The on-off switch of a toy's remote sits deep inside, on its circuit board. A thumb piece must bring it to the face. Datum: the face, over the middle of the travel; x along it, z to the user.

- Switch lever: 2.0 mm square, top at z -6.6, on a switch body whose top is at z -10. It moves from x -2 to +2 and has its own detents.
- Face: 1.6 mm thick. An opening goes through it from x -8.9 to 4.9, 8.2 mm wide.
- Beyond it, up to x 8.9, is a recess 1.0 mm deep with a closed floor. The floor is 1.6 mm thick too, so from x 4.9 to 10.5 it hangs down to z -2.6, and nothing behind the face may run into it.
- The piece is fitted to the switch first. The face then comes down over both, with the switch at x -2.
- It must not pull out through the face.
- At x +2 no open hole may show.
- 100,000 a year; grey, to match the sticks.

The opening is shorter than the slider's path, so the cap has one free end. It is 13 x 7.6 mm and passes the opening only at x -2, the position for assembly. When moved to +2, its free end glides 0.2 mm above the recess's floor.

- Under the face, a flange 9.8 mm wide is wider than the 8.2 mm opening, so the slider can't be pulled out.
- The flange runs 11 mm back from the lever. At +2 it reaches x -9 and closes the part of the opening that the cap has left.
- A stem reaches down to the lever. Its square socket is 1.95 mm for the 2.0 mm lever, a press fit over 3 mm, and stops 0.4 mm above the switch's body so that it doesn't rub.
- A ridge 1.1 mm high gives the thumb a hold.

It is moulded in grey ABS and parted on the flange. The mould's core rises under the cap's free end, so no slide is needed.

The part in CadQuery (millimetres):

```python
"""Power slider."""

import math
import cadquery as cq

DRAFT = 1.0
PLAY = 0.2  # round moulded pieces that move or drop in
PRESS = 0.05  # on the diameter of a press fit
CASE = 1.6
SLIDER = (13.0, 7.6)
SLIDER_SINK = 1.0
SLIDER_NECK_END, SLIDER_FLANGE = 2.3, (11.0, 9.8, 1.2)
PCB_Z = -15.0
SLIDE_SWITCH, SLIDE_LEVER = (12.6, 6.0, 5.0), (2.0, 3.4)


def rib(length, width, tip, root, at=(0, 0), draft=DRAFT):
    """A rectangular rib, length x width at the height of its tip, that widens toward its root."""
    grow = 2 * abs(root - tip) * math.tan(math.radians(draft))
    return (
        cq.Workplane("XY", origin=(*at, tip))
        .rect(length, width)
        .workplane(offset=root - tip)
        .rect(length + grow, width + grow)
        .loft(ruled=True)
    )


SLIDER_UNDER, FLANGE_Z = PLAY - SLIDER_SINK, -CASE - PLAY


def make_power_slider():
    """Origin in the face, over the switch's lever. It goes in from behind, and its flange keeps it under the face."""
    top, foot, lever = SLIDER_UNDER + 1.7, PCB_Z + SLIDE_SWITCH[2] + 0.4, SLIDE_LEVER[0] - PRESS
    reach, wide, thick = SLIDER_FLANGE
    slider = (
        cq.Workplane("XY", origin=(0, 0, SLIDER_UNDER))
        .box(*SLIDER, top - SLIDER_UNDER, centered=(True, True, False))
        .edges("|Z")
        .fillet(0.7)
    )
    # ridge for the thumb
    ridge = (
        cq.Workplane("XZ")
        .polyline([(-2.4, top), (2.4, top), (1.6, top + 1.1), (-1.6, top + 1.1)])
        .close()
        .extrude(SLIDER[1] / 2, both=True)
    )
    # neck, flange and stem
    neck = cq.Workplane("XY", origin=(-SLIDER[0] / 2, 0, FLANGE_Z)).box(
        SLIDER[0] / 2 + SLIDER_NECK_END, SLIDER[1], SLIDER_UNDER - FLANGE_Z, centered=(False, True, False)
    )
    flange = cq.Workplane("XY", origin=(-reach, 0, FLANGE_Z - thick)).box(
        reach + SLIDER_NECK_END, wide, thick, centered=(False, True, False)
    )
    stem = rib(lever + 2.3, lever + 2.3, foot, FLANGE_Z - thick)
    socket = cq.Workplane("XY", origin=(0, 0, foot)).box(lever, lever, 3, centered=(True, True, False))
    return (
        slider.union(ridge)
        .union(neck)
        .union(flange)
        .union(stem)
        .cut(socket)
        .cut(rib(lever - 0.4, lever - 0.4, SLIDER_UNDER, foot + 3, draft=0.7))
        .cut(rib(2.6, SLIDER[1] - 2.8, SLIDER_UNDER, FLANGE_Z - thick, (-3.7, 0)))
    )


result = make_power_slider()
```
